A gripper's three jaws leave an opening in the middle, where chips and coolant would fall onto the mechanism. It needs a lid. Heights are from the top of the three guide plates that carry it.

- M3 threads in the plates: radius 14.5 mm, at -30°, 90° and 210°. They take button-head screws, whose heads are 5.7 mm across and 1.65 mm high.
- Jaws at -90°, 30° and 150°. Their raised finger faces begin at a radius of 18.7 mm when closed and lie at +1.5 mm; flat fingers may reach inward over the lid.
- Behind each finger face a lower ledge, at -0.4 mm, moves out with the jaw until its inner end stands at 18.06 mm. The lid must still meet it there.
- The mechanism below rises to -0.4 mm.
- No load but chips. The lid comes off for service.
- 500 a year.

Along each jaw the edge has a narrow window: beyond 18.06 mm to meet the open jaw's ledge, and short of 18.7 mm to miss the closed jaw's finger face. I put three flats at 18.35 mm, which leaves 0.35 mm to the closed jaws and overlaps the open ledges by 0.29 mm. The ledge runs 0.4 mm below the lid, so a slit of about 0.4 mm stays open at each jaw. That stops all but fine chips and is no seal. Flats at 18.1 mm would overlap by only 0.04 mm, and a lid 0.2 mm off centre, as plain 3.4 mm screw holes allow, would miss an open ledge by up to 0.16 mm. With the flats at 18.35 mm, even a lid so far off centre overlaps the open ledges by 0.09 mm and clears the closed finger faces by 0.15 mm.

Between the flats the disc is 41 mm across, which covers the plates' inner ends and gives the screws an edge to hold.

Fingers pass at 1.5 mm, so a 1 mm sheet leaves 0.5 mm under them. Button heads would not pass under: they would reach 2.65 mm, 1.15 mm above the finger faces, and begin 9.7 mm to each side of a jaw's centre line. A flat finger wider than 19 mm that reaches in over them would strike them. So the screws are countersunk M3 x 6 ones, and the lid's holes are countersunk at 90° to 6.7 mm. Such a head is up to 1.9 mm deep, more than the sheet, so I ask the plates' designer for a 90° countersink at the threads too, 5.2 mm across, cut before the plates are hardened. Without it the heads would stop on the threads and leave the lid loose. With it they lie flush with the lid, 0.5 mm under the fingers. Stainless 304 stands up to coolant without a coating. The part is flat, so it is laser-cut without tooling, countersunk, and tumbled to take off the burr. The three holes are cut at 3.4 mm, and the countersink runs right through the sheet, to 4.7 mm at its underside. A thread 0.2 mm out of place lifts its screw's head by about 0.2 mm, which still leaves 0.3 mm under the fingers.

The part in FreeCAD (millimetres):

```python
"""Centre cover."""

import math
import FreeCAD as App
import Part
from FreeCAD import Vector

JAWS = 3
PITCH = 360 / JAWS
FRONT = -90
JAW_ANGLES = [FRONT + k * PITCH for k in range(JAWS)]
BAY_ANGLES = [a + PITCH / 2 for a in JAW_ANGLES]
CLEARANCE_HOLE = {3: 3.4, 4: 4.5, 6: 6.6}
BASE_D = 100
LOBE_FLAT = 30
FLAT_R = math.sqrt(BASE_D**2 - LOBE_FLAT**2) / 2
PAD_L = 29
CAP_D, CAP_T = 41, 1
CAP_GAP = 0.35  # to the pads of the closed jaws; off centre, the lid still meets the open ones
CAP_FLAT_R = FLAT_R - PAD_L - CAP_GAP
CAP_SCREW_M = 3
CAP_SCREW_R = 14.5
CAP_SINK_D = 6.7  # the heads lie flush, and reach into countersinks in the plates


def lobed_disc(d, flat_r, start, t):
    """A disc with three flats, the first at the angle start."""
    disc = Part.makeCylinder(d / 2, t)
    for k in range(JAWS):
        outside = Part.makeBox(d, d, t + 2, Vector(flat_r, -d / 2, -1))
        disc = disc.cut(outside.rotated(Vector(0, 0, 0), Vector(0, 0, 1), k * PITCH))
    return disc.rotated(Vector(0, 0, 0), Vector(0, 0, 1), start)


cap = lobed_disc(CAP_D, CAP_FLAT_R, FRONT, CAP_T)
sink_r = CAP_SINK_D / 2
for angle in BAY_ANGLES:
    x = CAP_SCREW_R * math.cos(math.radians(angle))
    y = CAP_SCREW_R * math.sin(math.radians(angle))
    cap = cap.cut(Part.makeCylinder(CLEARANCE_HOLE[CAP_SCREW_M] / 2, CAP_T + 2, Vector(x, y, -1)))
    # a 90 degree countersink is as deep as its radius
    cap = cap.cut(Part.makeCone(0, sink_r, sink_r, Vector(x, y, CAP_T - sink_r)))

result = cap.removeSplitter()
Part.show(result)
```
